- A pair of these links two parallel shafts in a gear shaper: the cross shaft, and the worm shaft that turns the cutter. Ratio 1:1, shafts 135 mm apart, both 24.96 mm in diameter.
- Datum: the back of a loose clutch gear on the cross shaft; plus is toward the cutter.
- Cross shaft: the gear fills the space from the datum to a bush flange at 35.1 mm and keeps the clutch gear in place, with about 0.2 mm of end play in all.
- Worm shaft: it ends at −14.8 mm. A fixed flange, 122 mm in diameter, has its face at 23 mm.
- Torque: about 9 N m, estimated and to be tested, at up to 67 rev/min. Oil drips on the gearing.
- Any slip would spoil the spacing of the work's teeth.
- 80 a year.

One gear can serve both shafts if it is turned over on the second. For 1:1 at 135 mm, each has a 135 mm pitch circle: 45 teeth of module 3, 20 mm wide. The tooth force is only 9/0.0675 = 133 N.

The length comes from the cross shaft. Teeth and hub together measure 34.9 mm in a space of 35.1 mm, so the gear itself locates the clutch gear and no spacer is needed. On the worm shaft the hub points away from the fixed flange. The flat face of the teeth then stands 2.9 mm clear of it, and the hub ends level with the shaft.

The hub is 42 mm in diameter, with 8.5 mm of wall round the 25 mm bore. A 6 mm pin crosses it 27 mm from the flat face, near the middle of the hub's free length. A pin cannot slip as a clamp could.

The gear is turned and hobbed from 16MnCr5. Its teeth are case-hardened and its bore is ground.

The model, in build123d:

```python
"""Transfer gear, in mm. The flat face of its teeth is on z = 0, and its hub points toward +z.

On the cross shaft z = 0 lies 0.1 from the brief's datum, and +z is toward the cutter.
On the worm shaft the gear is turned over: z = 0 lies at 20.1, and +z is away from the cutter.
"""

import math
from functools import cache
from build123d import *

LEFT, RIGHT, FRONT, BACK, DOWN, UP = (Vector(v) for v in ((-1, 0, 0), (1, 0, 0), (0, -1, 0), (0, 1, 0), (0, 0, -1), (0, 0, 1)))
ADD = Mode.ADD
CUT = Mode.SUBTRACT
CENTRE = (0, 0)


def both(half, middle=0):
    return middle - half, middle + half


def polar(r, degrees):
    return r * math.cos(math.radians(degrees)), r * math.sin(math.radians(degrees))


FLOAT = 0.1
PIN_FIT = 0.02
PRESSURE = math.radians(20)
BACKLASH = 0.05
PIN_D = 6
SLOT_WALL = 193
WORM_MODULE = 3
WORM = (48, 1)
TABLE_TEETH = 180
FINE = 3
TRAIN_D = 25
BUSH_FLANGE = 4
MITRE_BACK = 62
MITRE_HUB = 42
CHANGE_W = 20
TRANSFER_TEETH = 45
TRAIN_X = -(WORM[0] + WORM_MODULE * TABLE_TEETH) / 2
TRANSFER_X, TRANSFER_PIN = TRAIN_X + MITRE_BACK + FLOAT, 27
TRANSFER_L = -SLOT_WALL - BUSH_FLANGE - TRANSFER_X


def plane_of(axis, at):
    """The plane across an axis; its two coordinates are the other axes in the order x, y, z."""
    return {"x": Plane.YZ.offset(at), "y": Plane.XZ.offset(-at), "z": Plane.XY.offset(at)}[axis]


def pull(sketch, axis, span, mode):
    way = {"x": RIGHT, "y": BACK, "z": UP}[axis]
    extrude(plane_of(axis, min(span)) * sketch, amount=max(span) - min(span), dir=way, mode=mode)


def boss(axis, at, d, span, mode=ADD):
    """Rounds of diameter d along the axis, at one place or a list of places."""
    with BuildSketch() as s:
        with Locations(*(at if isinstance(at, list) else [at])):
            Circle(d / 2)
    pull(s.sketch, axis, span, mode)


def bore(axis, at, d, span):
    boss(axis, at, d, span, CUT)


def transverse(m, helix):
    """Module and pressure angle in the plane of a wheel with slanted teeth."""
    return m / math.cos(helix), math.atan(math.tan(PRESSURE) / math.cos(helix))


def half_tooth(m, teeth, radius, pressure=PRESSURE):
    """Half the angle, in radians, that an involute tooth takes at a radius."""
    base = m * teeth / 2 * math.cos(pressure)
    roll = math.acos(min(base / radius, 1))
    return (math.pi / 2 - BACKLASH) / teeth + math.tan(pressure) - pressure - math.tan(roll) + roll


def toothed(teeth, flank):
    """A gear's section with a tooth on +x; flank is three or four (radius, half angle) from root to tip."""
    edges = []
    for k in range(teeth):
        mid, step = 2 * math.pi * k / teeth, 2 * math.pi / teeth
        rise, fall = ([polar(r, math.degrees(mid + side * a)) for r, a in flank] for side in (-1, 1))
        edges += [Edge.make_line(*rise[:2])] * (len(flank) - 3) + [Edge.make_three_point_arc(*rise[-3:])]
        edges += [Edge.make_three_point_arc(rise[-1], polar(flank[-1][0], math.degrees(mid)), fall[-1])]
        edges += [Edge.make_three_point_arc(*fall[:-4:-1])] + [Edge.make_line(fall[1], fall[0])] * (len(flank) - 3)
        edges += [Edge.make_line(fall[0], polar(flank[0][0], math.degrees(mid + step - flank[0][1])))]
    return Face(Wire(edges))


@cache
def gear_section(m, teeth, helix=0, thickness=1):
    module, pressure = transverse(m, helix)
    pitch = module * teeth / 2
    root, base = pitch - 1.25 * m, pitch * math.cos(pressure)
    radii = [root, base, pitch, pitch + m] if base > root + 0.3 else [root, pitch, pitch + m]
    fillet_angle = 0.07 * m / root if base > root + m / 2 and not helix else 0  # the hob's tip widens a small pinion's teeth at the root
    return toothed(teeth, [(r, thickness * (half_tooth(module, teeth, r, pressure) + fillet_angle * (r == root))) for r in radii])


def spur(m, teeth, span):
    pull(gear_section(m, teeth), "z", span, ADD)


def cross_holes(*holes):
    """Reamed pin holes through a hub along z: each is (axis, z)."""
    for axis, z in holes:
        bore(axis, (0, z), PIN_D - PIN_FIT, both(60))


@cache
def make_transfer_gear():
    with BuildPart() as p:
        spur(FINE, TRANSFER_TEETH, (0, CHANGE_W))
        boss("z", CENTRE, MITRE_HUB, (CHANGE_W, TRANSFER_L))
        bore("z", CENTRE, TRAIN_D, (0, TRANSFER_L))
        cross_holes(("y", TRANSFER_PIN))
    return p.part


result = make_transfer_gear()
```
